- Seed and fertiliser container of a farm drone: 25 kg, at least 30 L. In a hard climb the load presses with 530 N.
- Datum: centre of the outlet's lower end; x sideways, y toward the tail, z up.
- Outlet: a spreader collar, 143 mm in the bore, reaches 27 mm up. It hangs by bayonet slots for two 12 mm lugs at z 13, left and right, and is locked by a 5 mm screw tip on the +x side, at y -22 and the same height.
- Three supports: x ±95, y -89, z 284; and x 0, y 300, z 204. Their upright cheeks stand at x ±118.4 and y 336.4, each with a 5 mm screw tip 18 mm up.
- Lid: 237 x 251 mm inside, centred at y 125, z 442, with four 9.7 mm barbs at x ±58, front and rear, 9 mm below the rim.
- Room: y from -107; x ±205, but ±150 between beams whose tops fall from z 263 at y -89 to z 185 at y 250. A cross member joins the beams at y -100 to -78, z 207 to 263. Behind, the rear frame's front leans from y 250 at z 106 to y 268 at its top, z 183. A 42 mm motor stands at y 135, up to z 77.
- 10,000 a year.

The body is wider than both its openings and can't release a core, so I blow-mould it in HDPE, which fertiliser doesn't attack. The wall is 2.5 mm. The mould opens sideways, and the two bayonet lugs point the same way, so they form without slides.

The body fills the room in two steps: a funnel between the beams and a wider chest above them, about 390 mm across. Together they hold about 38 L, or 40 L with the neck and the mouth's collar. Over the spreader's motor the funnel's floor falls at 31.5° toward the neck, so most seed runs out by itself. The chest's shelves above the beams are nearly flat and will keep some seed; that is the price of the volume.

Flat ledges stand on the three supports, and 5.5 mm holes take the screw tips. A dome over the mouth is trimmed off after blowing, and the lid's four holes are drilled in the collar below. A 6 mm deep panel in each flank gives a grip.

The part in CadQuery (millimetres):

```python
"""Hopper."""

import math
import cadquery as cq

CLEAR = {2.9: 3.3, 3: 3.4, 3.5: 4.0, 4: 4.5, 5: 5.5, 6: 6.6}
BEAM_X = 161
BEAM_W = 22
BEAM_H = 56
BEAM_FRONT_Y = -322
BEAM_FRONT_Z = 454
BEAM_SLOPE = 13
BAY = BEAM_X - BEAM_W / 2
MEMBER_Y = -199
SADDLE_HIGH = 5
FRAMES = {"front": (424, 500, -420, 187), "rear": (374, 297, 240, 196)}  # closed face, rim, end wall, half width
CELL_HIGH = 16
CHEEK_PIN_Z = 18
HOPPER_HALF, LEDGE_HALF, HOPPER_Y, HOPPER_TOP, HOPPER_WALL, HOPPER_ROUND, HOPPER_BLEND, HOPPER_TAPER = 194, 118, (-213, 226), 613, 2.5, 9, 3, 4.5
NECK_Y, NECK_D, NECK_Z = -110, 142, 191
LUG_D = 12
LUG_HIGH = 4.5
LUG_Z = 204
LOCK_SCREW = (79, -22)
MOUTH, MOUTH_Y, MOUTH_TOP, MOUTH_ROUND = (236, 250), 15, 633, 40
LID_CATCH_X = 58
LID_CATCH_Z = -9
LID_CATCH_D = 10


def heading(turn, climb):
    a, b = math.radians(turn), math.radians(climb)
    return cq.Vector(math.cos(a) * math.cos(b), math.sin(a) * math.cos(b), math.sin(b))


def tan(degrees):
    return math.tan(math.radians(degrees))


def sided(v, side):
    v = cq.Vector(v)
    return cq.Vector(side * v.x, v.y, v.z)


def beam_z(y):
    return BEAM_FRONT_Z - (y - BEAM_FRONT_Y) * tan(BEAM_SLOPE)


LEDGES = [foot + CELL_HIGH + SADDLE_HIGH for foot in (beam_z(MEMBER_Y) + BEAM_H / 2, FRAMES["rear"][0])]


def faceted(facets, wall=0, r=0):
    """The body inside (point, outward normal) facets and their mirror images in x, less a wall; r rounds its edges."""
    solid = cq.Workplane().box(2000, 2000, 2000)
    for spot, normal in facets:
        for side in (1, -1) if abs(cq.Vector(normal).x) > 1e-9 else (1,):
            out = sided(normal, side).normalized()
            plane = cq.Plane(origin=sided(spot, side) - out * wall, normal=out)
            solid = solid.intersect(cq.Workplane(plane).rect(6000, 6000).extrude(-6000))
    return solid.edges().fillet(r) if r else solid


def blended(body, solid, r):
    """Adds a solid, with a fillet all round where it meets the piece."""
    skins = [body.val().Shells()[0], solid.val().Shells()[0]]

    def on_both(edge):
        middle = cq.Vertex.makeVertex(*edge.positionAt(0.5).toTuple())
        return all(skin.distance(middle) < 1e-3 for skin in skins)

    return body.union(solid).edges().filter(on_both).fillet(r)


def hopper_body(wall=0):
    """The outer body, or the room inside a wall; neck and mouth run on past their trimmed ends."""
    (front, back), (front_ledge, rear_ledge), r, face = HOPPER_Y, LEDGES, HOPPER_ROUND - wall, MEMBER_Y + 13
    flank = lambda x, z, climb: ((x, NECK_Y, z), heading(HOPPER_TAPER, climb))
    chest = [flank(HOPPER_HALF, 0, 0), flank(HOPPER_HALF, 540, 15), flank(150, HOPPER_TOP, 50), ((0, 0, HOPPER_TOP), (0, 0, 1)), ((0, back, 0), (0, 1, 0)), ((0, face, 0), (0, -1, 0)),
             ((152, face, 0), heading(-40, 0)), ((135, back, 0), heading(45, 0)), ((0, back, 580), heading(90, 45)), ((0, 0, rear_ledge), (0, 0, -1)), ((0, 172, rear_ledge), heading(-90, -80.4))]
    ledge = [((LEDGE_HALF, 0, 0), (1, 0, 0)), ((0, 0, front_ledge), (0, 0, -1)), ((0, front, 0), (0, -1, 0)), ((0, front, 545), heading(-90, 12)), ((0, front + 60, 0), (0, 1, 0)), ((0, 0, 592), (0, 0, 1))]
    funnel = [((0, 0, 500), (0, 0, 1)), ((0, 0, 258), (0, 0, -1)), ((BAY - 6, 0, 0), (1, 0, 0)), ((0, face - 1, 258), heading(-90, 5.5)), ((0, 153, 0), (0, 1, 0)),
              ((120, 0, 292), heading(0, -20)), ((120, 0, 292), heading(0, -48)), ((0, -28, 258), heading(90, -58.5)), ((85, face, 292), (0.6, -0.8, -0.15))]
    collar = (
        cq.Workplane(origin=(0, MOUTH_Y, 600))
        .rect(MOUTH[0] - 2 * wall, MOUTH[1] - 2 * wall)
        .extrude(MOUTH_TOP + 8 - wall - 600)
        .edges("|Z")
        .fillet(MOUTH_ROUND - wall)
    )
    lug = (
        cq.Workplane("YZ", origin=(60, NECK_Y, LUG_Z))
        .circle(LUG_D / 2 - wall)
        .extrude(NECK_D / 2 + LUG_HIGH - 1.4 * wall - 60)
    )
    neck_bottom = NECK_Z - 40 - wall
    neck = (
        cq.Workplane(cq.Plane(origin=(0, NECK_Y, neck_bottom), xDir=(1, 1, 0), normal=(0, 0, 1)))
        .circle(NECK_D / 2 - wall)
        .extrude(280 - neck_bottom)
    )

    body = faceted(chest, wall, r)
    for solid in (faceted(ledge, wall, r), faceted(funnel, wall, r), neck, collar):
        body = blended(body, solid, HOPPER_BLEND + wall)
    for turn in (0, 180):
        body = blended(body, lug.rotate((0, NECK_Y, 0), (0, NECK_Y, 1), turn), 0.6 + wall)

    # grip panel in each flank
    inward = wall * (math.sqrt(2) - 1)
    out = heading(HOPPER_TAPER, 0)
    middle = cq.Vector(HOPPER_HALF, NECK_Y, 488) + heading(90 + HOPPER_TAPER, 0) * 135 + out * (1 - wall)
    panel = cq.Sketch().rect(66 + 2 * inward, 240 + 2 * inward).vertices().fillet(18 + inward)
    grip = (
        cq.Workplane(cq.Plane(origin=middle, xDir=(0, 0, 1), normal=out * -1))
        .placeSketch(panel)
        .extrude(7, taper=45)
    )
    return body.cut(grip).cut(grip.mirror("YZ"))


def hopper_bores():
    """For the lid's barbs, and for the tips of the thumb screws, which fill them."""
    catches = (
        cq.Workplane("XZ", origin=(0, MOUTH_Y, MOUTH_TOP + LID_CATCH_Z))
        .pushPoints([(-LID_CATCH_X, 0), (LID_CATCH_X, 0)])
        .circle(LID_CATCH_D / 2)
        .extrude(MOUTH[1] / 2 + 0.5, both=True)
    )
    lock = (
        cq.Workplane("YZ", origin=(LOCK_SCREW[0] - 9.5, NECK_Y + LOCK_SCREW[1], LUG_Z))
        .circle(CLEAR[5] / 2)
        .extrude(-8.5)
    )
    front_pins = (
        cq.Workplane("YZ", origin=(0, MEMBER_Y, LEDGES[0] + CHEEK_PIN_Z))
        .circle(CLEAR[5] / 2)
        .extrude(LEDGE_HALF + 0.5, both=True)
    )
    rear_pin = (
        cq.Workplane("XZ", origin=(0, HOPPER_Y[1] + 0.5, LEDGES[1] + CHEEK_PIN_Z))
        .circle(CLEAR[5] / 2)
        .extrude(8.5)
    )
    return [catches, lock, front_pins, rear_pin]


def make_hopper():
    hopper = hopper_body().cut(hopper_body(HOPPER_WALL))
    hopper = hopper.intersect(
        cq.Workplane(origin=(0, 0, NECK_Z)).box(1000, 1000, MOUTH_TOP - NECK_Z, centered=(True, True, False))
    )
    for bore in hopper_bores():
        hopper = hopper.cut(bore)
    return hopper.translate((0, -NECK_Y, -NECK_Z))


result = make_hopper()
```
